One of two arches in the jaw that clamps a welding torch's grip. A cross plate under the arch presses on the grip, and two bars hold the arch down. Heights z are from the line of the bars' axes; y is across the grip, from midway between them.

- Bars at y = ±26, on the inner side. Each ends in an 8 mm tenon, 2.8 mm long, with flats 6 mm apart above and below and an M4 tapped hole. The bars must not turn. Each pulls down 875 N.
- Cross plate: 4.76 mm thick, centred on y = 0, pushing up at z = 11.5. It slides in from below.
- An M3 set screw in the cross plate meets the inner face at z = 17.5, pointing outward and 20° downward.
- Grip to be cleared: 25 mm wide up to z = 1, narrowing to 18 mm at z = 5.
- Fingers turn a 30 mm knob above the front bar (y = −26).
- 400 a year.

Fingers at the knob want the front of the arch cut away, and the clamping force wants it left. I hollow the front with a 30 mm radius, which leaves about 9 mm between hollow and mouth. There 875 N × 15 mm on 64 mm³ gives 205 MPa, so the 4.76 mm plate is 7075-T6, with a yield of about 500 MPa.

The profile is milled, because the slot has only 0.03 mm of play on the cross plate and a laser strays by about 0.1 mm. Its mouth is 25.5 mm wide with a bevelled roof at z = 7, so it clears the grip and leaves the pressing to the cross plate. The slot above the roof opens downward, 4.79 mm wide, and its root at 11.5 rests on the cross plate under load.

Milled pockets, 8.04 × 6.04 mm and 3 mm deep, take the tenons and stop the bars turning. The 1.76 mm left beneath has a 4.5 mm hole for an M4 screw. A dimple at z = 17.5 takes the set screw.

The model, in CadQuery:

```python
"""Left jaw plate, drawn flat: X is the brief's y, Y is its height z, and Z runs from the outer face to the inner one."""

from math import cos, radians, sin, sqrt
import cadquery as cq

PLATE_T = 4.76
LAP_PLAY = 0.03  # both flanks together, over the measured thickness of the lot's plate
LAP_LEAD = 0.3  # at a slot's mouth
RELIEF_R, RELIEF_IN, RELIEF_UP = 1, 0.5, 0.8  # in a slot's corners; centre from the flank and from the root
LAP_SLANT = 20
DIMPLE_D, DIMPLE_DEPTH = 3.2, 2
JAW_DIMPLE_Z = 17.5
BAR_Y = 26
BAR_D = 12
EYE_R = BAR_D / 2
TIP_R = 2
JAW_TOP = 27
BROW_Y, BROW_R = -2.5, 5
BACK_Y, BACK_R = 5, 20
FRONT_BLEND, REAR_BLEND = 30, 12
ROOF_Z = 7
LEFT_MOUTH, ROOF_CHAMFER, ROOF_FILLET = 25.5, 5, 3
JAW_LAP_Z = 11.5
TENON_D = 8
TENON_FLATS = 6
MORTISE_DEPTH, MORTISE_R, MORTISE_PLAY = 3, 1.25, 0.04
END_HOLE = 4.5
BAR_CHAMFER = 0.3
DRILL_POINT = 0.3  # of the drill's diameter, at 118 degrees


def blend(a, radius_a, b, radius_b, radius):
    """Where a hollow arc touches the circles about a and b, on the right of the way from a to b."""
    a, b = cq.Vector(a), cq.Vector(b)
    apart, way = (b - a).Length, (b - a).normalized()
    along = ((radius_a + radius) ** 2 - (radius_b + radius) ** 2 + apart**2) / (2 * apart)
    centre = a + way * along + cq.Vector(way.y, -way.x) * sqrt((radius_a + radius) ** 2 - along**2)
    return a + (centre - a).normalized() * radius_a, b + (centre - b).normalized() * radius_b


def lap_slot(plane, mate, depth, lead=LAP_LEAD):
    """A slot for a plate of that thickness, rising from its root at the plane's origin, with relieved corners and a lead-in."""
    half = (mate + LAP_PLAY) / 2
    side = [(half, 0), (half, depth - lead), (half + lead, depth), (half + lead, depth + 1)]
    return (
        cq.Workplane(plane)
        .polyline(side + [(-u, v) for u, v in reversed(side)])
        .close()
        .extrude(PLATE_T)
        .pushPoints([(RELIEF_IN - half, RELIEF_UP), (half - RELIEF_IN, RELIEF_UP)])
        .circle(RELIEF_R)
        .extrude(PLATE_T)
    )


JAW_LAP = cq.Plane(origin=(0, JAW_LAP_Z, 0), xDir=(-1, 0, 0), normal=(0, 0, 1))
RUN, RISE = cos(radians(LAP_SLANT)), sin(radians(LAP_SLANT))
# the screw's axis is this plane's y
LEFT_JAW_SCREW = cq.Plane(origin=(0, JAW_DIMPLE_Z, PLATE_T), xDir=(1, 0, 0), normal=(0, -RUN, RISE))


def jaw(opening, mouth):
    """An arch, hollowed in front for the fingers on the knob."""
    brow, back = (BROW_Y, JAW_TOP - BROW_R), (BACK_Y, JAW_TOP - BACK_R)
    rear = blend((BAR_Y, 0), EYE_R, back, BACK_R, REAR_BLEND)
    front = blend(brow, BROW_R, (-BAR_Y, 0), EYE_R, FRONT_BLEND)
    return (
        cq.Workplane("XY")
        .moveTo(-BAR_Y, -EYE_R)
        .lineTo(BAR_Y, -EYE_R)
        .tangentArcPoint(rear[0], relative=False)
        .tangentArcPoint(rear[1], relative=False)
        .tangentArcPoint((BACK_Y, JAW_TOP), relative=False)
        .lineTo(BROW_Y, JAW_TOP)
        .tangentArcPoint(front[0], relative=False)
        .tangentArcPoint(front[1], relative=False)
        .tangentArcPoint((-BAR_Y, -EYE_R), relative=False)
        .close()
        .extrude(PLATE_T)
        .cut(opening)
        .edges("|Z")
        .edges(cq.selectors.BoxSelector((-mouth / 2 - 1, -EYE_R - 1, -1), (mouth / 2 + 1, -EYE_R + 1, PLATE_T + 1)))
        .fillet(TIP_R)
    )


def left_jaw():
    half = LEFT_MOUTH / 2
    side = [(half, -BAR_D), (half, ROOF_Z - ROOF_CHAMFER), (half - ROOF_CHAMFER, ROOF_Z)]
    opening = (
        cq.Workplane("XY")
        .polyline(side + [(-y, z) for y, z in reversed(side)])
        .close()
        .extrude(PLATE_T)
        .edges("|Z and (not <Y)")
        .fillet(ROOF_FILLET)
    )
    return jaw(opening, LEFT_MOUTH)


def dimple(screw):
    """The dimple for a lap screw, with its drill point."""
    return (
        cq.Workplane(screw)
        .polyline(
            [
                (0, -DIMPLE_DEPTH - DRILL_POINT * DIMPLE_D),
                (DIMPLE_D / 2, -DIMPLE_DEPTH),
                (DIMPLE_D / 2, DIMPLE_DEPTH),
                (0, DIMPLE_DEPTH),
            ]
        )
        .close()
        .revolve(360, (0, 0), (0, 1))
    )


mortises = (
    cq.Sketch()
    .rarray(2 * BAR_Y, 1, 2, 1)
    .rect(TENON_D + MORTISE_PLAY, TENON_FLATS + MORTISE_PLAY)
    .reset()
    .vertices()
    .fillet(MORTISE_R)
)

plate = (
    left_jaw()
    .cut(lap_slot(JAW_LAP, PLATE_T, JAW_LAP_Z - ROOF_Z))
    .cut(dimple(LEFT_JAW_SCREW))
    .faces(">Z")
    .workplane(origin=(0, 0, PLATE_T))
    .placeSketch(mortises)
    .cutBlind(-MORTISE_DEPTH)
)

face = plate.faces(">Z").val()
rims = [edge for wire in face.innerWires() for edge in wire.Edges() if abs(edge.Center().x) > BAR_Y / 2]
plate = plate.newObject(rims).chamfer(BAR_CHAMFER)

result = (
    plate.faces(">Z")
    .workplane(origin=(0, 0, PLATE_T))
    .rarray(2 * BAR_Y, 1, 2, 1)
    .hole(END_HOLE)
)
```
